- Three round posts carry a vacuum chamber. This part closes a post's top and holds the M20 stud on which the chamber is levelled.
- Post: steel tube, 42.4 mm outside, 36 mm bore, sawn square. This part stays on it for good.
- Stud: M20 × 160, upright on the post's axis. The chamber's foot sits on a nut on it, up to 59 mm above the finished post top.
- Load per post: 1.5 kN down. As the chamber grows during a bake, its foot also drags sideways with up to 0.45 kN.
- The stud is screwed in after the frame has been painted.
- Quantity: 15 a year.

The sideways drag matters more than the weight: 0.45 kN × 59 mm is 27 N m at the stud's root. A longer thread lets the stud rock less, so the cap is 30 mm tall and tapped M20 all the way through. That is one and a half diameters of thread, and the open end lets the stud be screwed down past the cap.

The cap is turned from S235 bar, which welds readily to the tube. Its 35.7 mm spigot enters the 36 mm bore by 24 mm and sets the stud on the post's axis before welding. The head above is 6 mm thick and 42.4 mm across, flush with the tube, so the weld runs round a plain butt joint. A chamfer on the spigot helps it in, and another breaks the upper rim. The thread is masked when the frame is powder coated.

The model, in build123d:

```python
"""Post cap."""

from build123d import *

POST_D = 42.4


def lathe(*profile, mode=Mode.ADD):
    """Revolves (diameter, z) corners about z; a third number rounds that corner."""
    with BuildSketch(Plane.XZ) as section:
        Polygon(*[(d / 2, z) for d, z, *_ in profile], align=None)
        for d, z, radius in (corner for corner in profile if corner[2:]):
            fillet(section.vertices().sort_by_distance((d / 2, z, 0))[0], radius)
    revolve(section.sketch, Axis.Z, mode=mode)


def turned(*profile):
    with BuildPart() as piece:
        lathe(*profile)
    return piece.part


result = turned((20, -30), (34, -30), (35.7, -28.5), (35.7, -6), (POST_D, -6), (POST_D, -1), (POST_D - 2, 0), (20, 0))
```
